A school drone of 355 g needs a propeller that turns anticlockwise seen from above, 6,000 a year. It sits on a motor's 10 mm seat over an M5 stud 13 mm long, whose last 0.5 mm is chamfered, and a nut 10 mm across flats clamps it from above and needs 5.5 mm of full thread. Each of the four rotors must lift 0.87 N in hover and 2 N at 15,000 rpm, for at most 17.5 mN m; a guard rim stands at 70.9 mm radius, and the neighbouring rotors' axes are 136 mm away. It will hit walls and floors indoors.

The neighbouring rotors limit the radius to less than 68 mm. I take 127 mm across, which leaves 9 mm between the tips, with two blades and 76 mm of pitch over the outer part.

Glass-filled nylon is stiff enough for thin blades and stands knocks, and moulding gives the twist at no extra work. The blades thin from about 2 mm near the hub to 0.9 mm at the tip. Near the hub each blade carries about 1 N on a 36 mm lever, which I put below 10 MPa in bending; at 15,000 rpm the pull of its own 0.9 g or so adds about 4 MPa. Edges are 0.6 mm thick, so that they fill in the mould and don't cut the hand that fits the propeller. A running blade does cut: at 15,000 rpm its tip passes at 100 m/s, and the guard's rim leaves the rotor open from above. Hands stay away until the blades stand still, and the propellers come off before a motor is tried on the bench.

The hub is 7 mm high, which leaves 6 mm of stud for the nut, 5.5 mm of it full thread. It is 11.4 mm wide at mid-height and tapers by 1° both ways from there, for the mould's two halves. The bore is 5.1 mm.

The model, in build123d:

```python
"""Propeller CCW."""

from math import radians, tan
from build123d import *

UP = (Align.CENTER, Align.CENTER, Align.MIN)
HUB_D, HUB_H, HUB_BORE, HUB_DRAFT = 11.4, 7, 5.1, 1
BLADE = [(3, 4.0, -3.8, 5.6, 3.0, 2.2), (8, 6.0, -6.2, 6.2, 2.7, 2.0), (14, 5.9, -7.2, 6.3, 2.1, 1.8), (22, 5.6, -7.6, 6.4, 1.9, 1.6),
         (30, 5.3, -7.3, 6.2, 2.0, 1.5), (38, 5.0, -6.8, 5.9, 2.3, 1.4), (46, 4.7, -6.0, 5.5, 2.7, 1.3), (53, 4.4, -4.8, 5.2, 3.1, 1.2),
         (58, 4.2, -3.2, 5.0, 3.5, 1.1), (61.5, 4.1, -0.8, 4.8, 3.8, 1.0), (63.3, 4.0, 1.8, 4.7, 4.3, 0.9)]
BLADE_EDGE = 0.6  # blunt edges


def rounded(points, plane=Plane.XY):
    """A closed outline through (x, y) or (x, y, corner radius)."""
    with BuildSketch(plane) as sketch:
        Polygon(*[p[:2] for p in points], align=None)
        for x, y, r in (p for p in points if len(p) > 2):
            fillet(sketch.vertices().sort_by_distance((x, y, 0))[0], r)
    return sketch.sketch


def blade_section(r, lead, trail, z_lead, z_trail, thick, sense):
    """A cambered section, thickest a third of the chord behind the leading edge."""
    def at(f, rise):
        return Vector(r, sense * (lead + (trail - lead) * f), z_lead + (z_trail - z_lead) * f + rise)
    e, swell = BLADE_EDGE / 2, thick - BLADE_EDGE
    shape = ((0, 0), (0.12, 0.62), (0.35, 1), (0.68, 0.72), (1, 0))
    upper = [at(f, e + 0.85 * swell * k) for f, k in shape]
    lower = [at(f, -e - 0.15 * swell * k) for f, k in shape]
    steps = [f for f, _ in shape]
    return Wire([Edge.make_spline(upper, parameters=steps), Edge.make_line(upper[-1], lower[-1]),
                 Edge.make_spline(lower, parameters=steps), Edge.make_line(lower[0], upper[0])])


sense = 1

waist = HUB_H / 2 * tan(radians(HUB_DRAFT))
hub = rounded([(0, 0), (HUB_D / 2 - waist, 0), (HUB_D / 2, HUB_H / 2), (HUB_D / 2 - waist, HUB_H), (0, HUB_H)], Plane.XZ)
blade = Solid.make_loft([blade_section(*row, sense) for row in BLADE])
with BuildPart() as prop:
    revolve(Rot(0, 0, 90) * hub, Axis.Z)
    with PolarLocations(0, 2):
        add(blade)
    Cylinder(HUB_BORE / 2, HUB_H, align=UP, mode=Mode.SUBTRACT)

result = prop.part
```
